A drone's 5.8 GHz aerial has an element 13 mm in diameter and 7 mm high on the end of a 3.5 mm sleeved stem, and this part is the lower half of its housing, fixed to the stem. Taking the seam between the halves as datum, the element starts 1 mm below it; the upper half has a rim 17 mm across, with a recess 15.8 mm in diameter and 0.8 mm deep for centring. It must let radio waves through, survive tumbles on hard ground and stay light, and 5,000 are needed a year.

Metal would screen the element, so the cup is polycarbonate, which takes knocks and moulds well. The bowl's wall is 1.3 mm all round, to cool evenly, with 1 degree of draft on the outside.

The cup is 4 mm deep outside and 2.7 mm inside, so the element hangs 1.7 mm clear of its floor. A neck 5.8 mm across and 3.5 mm long runs down the stem. Its 3.7 mm bore leaves a 0.1 mm bond line all round, and the neck gives the glue length against a sideways blow, which the floor's 1.3 mm alone would not.

At the seam a tongue 0.6 mm thick and 0.8 mm high enters the upper half's recess, with 0.1 mm for glue. It centres the halves and hides the joint's inside edge. The lower outside corner is rounded to 2.2 mm and the neck's root to 1.3 mm, since sharp corners crack first.

The model, in FreeCAD:

```python
"""Antenna cup. Its neck is glued on the stem, and its tongue centres the cap.

Drawn upside down: the seam is at z = 0, and the neck points up.
"""

from math import radians, tan
import FreeCAD as App
import Part
from FreeCAD import Vector

STEM_D = 3.5
NECK_D = 5.8
NECK_L = 3.5
RADOME_D = 17
RADOME_LOW = 4
RADOME_R = 2.2
RADOME_DRAFT = tan(radians(1))
RADOME_WALL = 1.3
TONGUE = (0.6, 0.8)
BOND_LINE = 0.1


def round_corner(solid, corner, radius):
    point = Vector(corner[0], 0, corner[1])
    edges = [edge for edge in solid.Edges
             if isinstance(edge.Curve, Part.Circle)
             and edge.Vertexes[0].Point.distanceToPoint(point) < 1e-5]
    return solid.makeFillet(radius, edges)


def radome_corner(height):
    """The outer and the inner corner of a drafted half of the radome."""
    outer = RADOME_D / 2 - height * RADOME_DRAFT
    return (outer, height), (outer - RADOME_WALL, height - RADOME_WALL)


rim, (outer, inner) = RADOME_D / 2, radome_corner(RADOME_LOW)
tongue, bore, neck, end = rim - RADOME_WALL, STEM_D / 2 + BOND_LINE, (NECK_D / 2, RADOME_LOW), RADOME_LOW + NECK_L
profile = Part.makePolygon([Vector(x, 0, z) for x, z in [
    (rim, 0), outer, neck, (neck[0] - NECK_L * RADOME_DRAFT, end), (bore, end), (bore, inner[1]), inner,
    (tongue, -TONGUE[1]), (tongue + TONGUE[0], -TONGUE[1]), (tongue + TONGUE[0], 0), (rim, 0),
]])

result = Part.Face(profile).revolve(Vector(0, 0, 0), Vector(0, 0, 1), 360)
result = round_corner(result, outer, RADOME_R)
result = round_corner(result, inner, RADOME_R - RADOME_WALL)
result = round_corner(result, neck, RADOME_WALL)

Part.show(result)
```
